Please design the cover over the rear body of a tow vehicle; 30 a year, dry halls. x is from centre, y behind the bumper, z above the floor.

The frame's top lies at z 878.5 and its sides at x ±376.5. That gives the cover's section, measured outside: flat top at z 880 to x ±303, shoulders to x ±378 at z 805, sides to z 675; from y 812.5 to 1400. Frame threads, M5: sides y 828, z 785 and 690; top y 828, x ±50, ±265, and y 1383, x ±105, ±265; hinges y 829, ±18 about x 0, ±215.

A deck 544 wide, from y 850 to 1376 and cut out round the mast foot, is screwed on top, M5 at x ±257, y 875, 1110, 1340. Below it hang a display 190 x 136 at (0, 1130), buttons at (-195, 1080), (-146, 1080) and an aerial at (-135, 1315); hands must reach them.

Mast foot 124 x 76 at (0, 1362), screwed through the cover to a 6 mm frame plate with weld nuts: M8 at ±45, ±22, cable bore 30. Mid-shoulder lamps at y 1315: lit 124 x 26 lengthwise, M4 at ±37, ±25.

The section is the same from end to end, so one sheet with four 45° folds makes it and no seam has to be welded. It is 1.5 mm DC01, laser cut, folded and painted.

The deck hides most of the top, which lets me open a hatch 480 wide from y 880 to 1345. Display, buttons and aerial all hang through it, and it is wide enough for hands. Over the middle 170 mm the hatch stops at y 1300. That tongue gives the mast foot, which begins at y 1324, unbroken sheet to stand on.

The sheet is too thin for M5 threads, so the six deck points are 6.4 holes for self-clinching nuts. They sit 17 mm outside the hatch's edge. All other screw points are plain clearance holes.

The hatch has 10 mm corner radii, and its edges are broken by 0.3 all round because hands pass through.

The model, in build123d:

```python
"""Top cover."""

import math
from build123d import *

X, Y, Z = Vector(1, 0, 0), Vector(0, 1, 0), Vector(0, 0, 1)
SIDES = (1, -1)
CLEAR = {3: 3.4, 4: 4.5, 5: 5.5, 6: 6.6, 8: 9, 10: 11, 12: 13.5}  # ISO 273 medium
CLINCH = {4: (5.4, 7.9), 5: (6.4, 8.7)}  # self-clinching nuts: hole, body
BEND_RADIUS = {1.5: 1.5, 2: 2.5, 3: 4, 4: 5, 6: 8}  # inside, by thickness
SEAM_GAP = 0.4  # between flanges that are welded up after folding
EDGE_BREAK = 0.3  # brushed onto the cut edges of large sheets; small ones are tumbled


def seat(at, out, along=None):
    """A place on a face: its z points out of the work."""
    return Plane(at, x_dir=along, z_dir=out).location


def grid(place, xs, ys):
    return [place * Pos(x, y) for x in xs for y in ys]


def pm(size):
    return (size, -size)


HALF = 378  # hood, covers and tub
LENGTH = 1400
NOSE_Y = 30
NOSE_HALF = 248
SHOULDER_Z = 805
TOP_Z = 880
TOP_HALF = HALF - (TOP_Z - SHOULDER_Z)
CORNER_Y = NOSE_Y + HALF - NOSE_HALF
SKIN = 1.5
SEAM_Y, PANEL_GAP = 811, 3
COVER_Z = 675
ON_TOP = Pos(0, 0, TOP_Z)
HINGE_X = (215, 0, -215)
HINGE_T = 6
HINGE_HOLES = (18, 18)  # from the middle: along, across
HINGES = [Pos(x, SEAM_Y, TOP_Z) for x in HINGE_X]
LEAF_SEATS = {way: [s for h in HINGES for s in grid(h * Pos(Z=HINGE_T / 2), pm(HINGE_HOLES[0]), [way * HINGE_HOLES[1]])] for way in SIDES}
LAMP_WINDOW = (124, 26)
LAMP_HOLES = grid(Location(), pm(37), pm(25))
LAMP_Z, LAMP_TILT, REAR_LAMP_Y = 432, 8, 1315
FRONT_LAMPS = [seat((s * (NOSE_HALF + HALF) / 2, (NOSE_Y + CORNER_Y) / 2, LAMP_Z), (s, -1, 0), (1, s, 0)) * Rot(Z=s * LAMP_TILT) for s in SIDES]
REAR_LAMPS = [seat((s * (TOP_HALF + HALF) / 2, REAR_LAMP_Y, (SHOULDER_Z + TOP_Z) / 2), (s, 0, 1), Y) for s in SIDES]
LAMPS = FRONT_LAMPS + REAR_LAMPS
LAMP_SEATS = [lamp * h for lamp in LAMPS for h in LAMP_HOLES]
COVER_SCREW_Y = 828
COVER_SEATS = [seat((s * HALF, COVER_SCREW_Y, z), s * X) for s in SIDES for z in (785, 690)]
TOP_SCREW_X, TOP_SCREW_Y = 265, 1383  # the top cover's strips before and behind the deck are screwed to bulkhead and rear hoop
FRONT_TOP_SEATS, BACK_TOP_SEATS = (grid(ON_TOP, (*pm(TOP_SCREW_X), *pm(x)), [y]) for x, y in ((50, COVER_SCREW_Y), (105, TOP_SCREW_Y)))
TOP_COVER_SEATS = COVER_SEATS + FRONT_TOP_SEATS + BACK_TOP_SEATS
DECK_T = 2
HATCH_HALF, HATCH_Y, HATCH_TONGUE = 240, (880, 1345), (85, 1300)
ON_DECK = Pos(0, 0, TOP_Z + DECK_T)
DECK_SEATS = grid(ON_DECK, pm(257), (875, 1110, 1340))
CHARGE_THREAD = 40
MAST_Y = 1362
MAST_FLANGE, MAST_BORE, MAST_HOLES = (124, 76, 6), 30, grid(Location(), pm(45), pm(22))
MAST_FOOT = ON_TOP * Pos(0, MAST_Y)
MAST_SEATS = [MAST_FOOT * h * Pos(Z=MAST_FLANGE[2]) for h in MAST_HOLES]


def pierce(seats, d, reach=10):
    """Through the sheet that lies within reach of the seat, on either side."""
    with Locations(*seats):
        Cylinder(d / 2, 2 * reach, mode=Mode.SUBTRACT)


def window(seats, size, radius, reach=10):
    with BuildSketch() as opening:
        RectangleRounded(*size[:2], radius)
    for s in seats:
        extrude(opening.sketch.moved(s), amount=reach, both=True, mode=Mode.SUBTRACT)


def mirrored(corners):
    return [(-x, y, z) for x, y, z in corners]


def symmetric(corners):
    return [*corners, *mirrored(corners)[::-1]]


def flange(a, b, way):
    return [a, b, Vector(b) + way, Vector(a) + way]


def fold_up(t, out, *faces):
    """Sheet metal t thick behind faces, each given by its sharp corners; out is the way that the first one looks.

    Each face folds from the first earlier face with which it shares an edge. Other shared edges are seams, left open for the weld.
    """
    r, faces = BEND_RADIUS[t], [[Vector(p) for p in f] for f in faces]
    rim = lambda f: list(zip(f, f[1:] + f[:1]))
    normal = lambda f: sum((a.cross(b) for a, b in rim(f)), Vector()).normalized()
    if normal(faces[0]).dot(Vector(out)) < 0:
        faces[0].reverse()
    folds, seams = [], []
    for k, face in enumerate(faces[1:], 1):
        shared = [(j, k, a, b) for j in range(k) for a, b in rim(faces[j]) if a in face and b in face]
        if shared[0][2:] in rim(face):
            face.reverse()
        folds, seams = folds + shared[:1], seams + shared[1:]
    normals = [normal(f) for f in faces]
    flats = [Face(Wire.make_polygon(f)) for f in faces]

    def set_back(k, a, b, depth, relief):
        face, along = faces[k], (b - a).normalized()
        inward = normals[k].cross(along)
        strip = lambda p, q, d: Face(Wire.make_polygon([p - inward * 0.1, q - inward * 0.1, q + inward * d, p + inward * d]))
        cuts, ends = [], []
        for p, way, near in ((a, -along, face[face.index(a) - 1]), (b, along, face[(face.index(b) + 1) % len(face)])):
            ahead, deep = (near - p).dot(way), (near - p).dot(inward)
            slanted = ahead > 1e-6 and deep > 1e-6
            ends.append(p + way * (depth * ahead / deep + 0.1 if slanted else 0))
            if relief and not slanted:
                cuts.append(strip(p, p + way * t, depth + t / 2))
        flats[k] = flats[k].cut(strip(*ends, depth), *cuts).faces()[0]

    bends = []
    for j, k, a, b in folds + seams:
        angle, is_fold = normals[j].get_angle(normals[k]), (j, k, a, b) in folds
        convex = normals[j].cross(normals[k]).dot(b - a) > 0
        depth = (r * is_fold + t * convex) * math.tan(math.radians(angle / 2)) + SEAM_GAP / 2 * (not is_fold)
        set_back(j, a, b, depth, is_fold)
        set_back(k, b, a, depth, is_fold)
        if is_fold:
            bends.append((j, k, a, b, angle, convex, depth))
    solids = [Solid.extrude(f, n * -t) for f, n in zip(flats, normals)]
    for j, k, a, b, angle, convex, depth in bends:
        along = (b - a).normalized()
        starts = a + normals[j].cross(along) * depth, a - normals[k].cross(along) * depth
        spans = [[(Vector(v) - p).dot(along) for v in flats[i].vertices() if (Vector(v) - p).cross(along).length < 1e-4] for i, p in zip((j, k), starts)]
        crowded = lambda p: sum(p in fold[2:] for fold in folds) > 1
        low, high = max(map(min, spans)) + t / 2 * crowded(a), min(map(max, spans)) - t / 2 * crowded(b)
        p, q, n = starts[0] + along * low, starts[0] + along * high, normals[j]
        axis = Axis(p - n * (r + t), along) if convex else Axis(p + n * r, -along)
        solids.append(Solid.revolve(Face(Wire.make_polygon([p, q, q - n * t, p - n * t])), angle, axis))
    add(solids[0].fuse(*solids[1:], tol=1e-5).clean())


def break_edges(sheet, t, size):
    """Chamfers the cut edges on both faces of a sheet, but for bend reliefs and the holes under screws and fittings."""
    if not size:
        return
    sides = {}
    for face in sheet.faces():
        for edge in face.edges():
            sides.setdefault(edge, []).append(face)
    smooth = lambda e: sides[e][0].normal_at(e @ 0.5).dot(sides[e][-1].normal_at(e @ 0.5)) > 0.999
    skins = list(sheet.faces().sort_by(SortBy.AREA)[-2:])
    for face in skins:
        skins += [f for e in face.edges() if smooth(e) for f in sides[e] if f not in skins]
    cut = [e for e, faces in sides.items() if sum(f in skins for f in faces) == 1]
    chamfer([e for e in cut if (e.radius > CHARGE_THREAD if e.is_closed else e.geom_type == GeomType.LINE and e.length > 3 * t)], size)


edge_break = EDGE_BREAK

front = SEAM_Y + PANEL_GAP / 2
length = Y * (LENGTH - front)
top, shoulder, hem = (TOP_HALF, front, TOP_Z), (HALF, front, SHOULDER_Z), (HALF, front, COVER_Z)
strips = [(top, shoulder), (shoulder, hem)]
with BuildPart() as cover:
    fold_up(SKIN, Z, flange(*symmetric([top]), length), *(flange(*s, length) for s in strips), *(flange(*mirrored(s), length) for s in strips))
    with BuildSketch(Plane(ON_TOP)) as hatch:
        half = [(HATCH_HALF, HATCH_Y[0], 0), (HATCH_HALF, HATCH_Y[1], 0), (HATCH_TONGUE[0], HATCH_Y[1], 0), (*HATCH_TONGUE, 0)]
        Polygon(*symmetric(half), align=None)
        fillet(hatch.vertices(), 10)
    extrude(amount=-SKIN, mode=Mode.SUBTRACT)
    window(REAR_LAMPS, LAMP_WINDOW, 6)
    pierce(LAMP_SEATS[8:], CLEAR[4])
    pierce(TOP_COVER_SEATS + LEAF_SEATS[1], CLEAR[5])
    pierce(DECK_SEATS, CLINCH[5][0])
    pierce(MAST_SEATS, CLEAR[8])
    pierce([MAST_FOOT], MAST_BORE)
    break_edges(cover, SKIN, edge_break)

result = cover.part
```
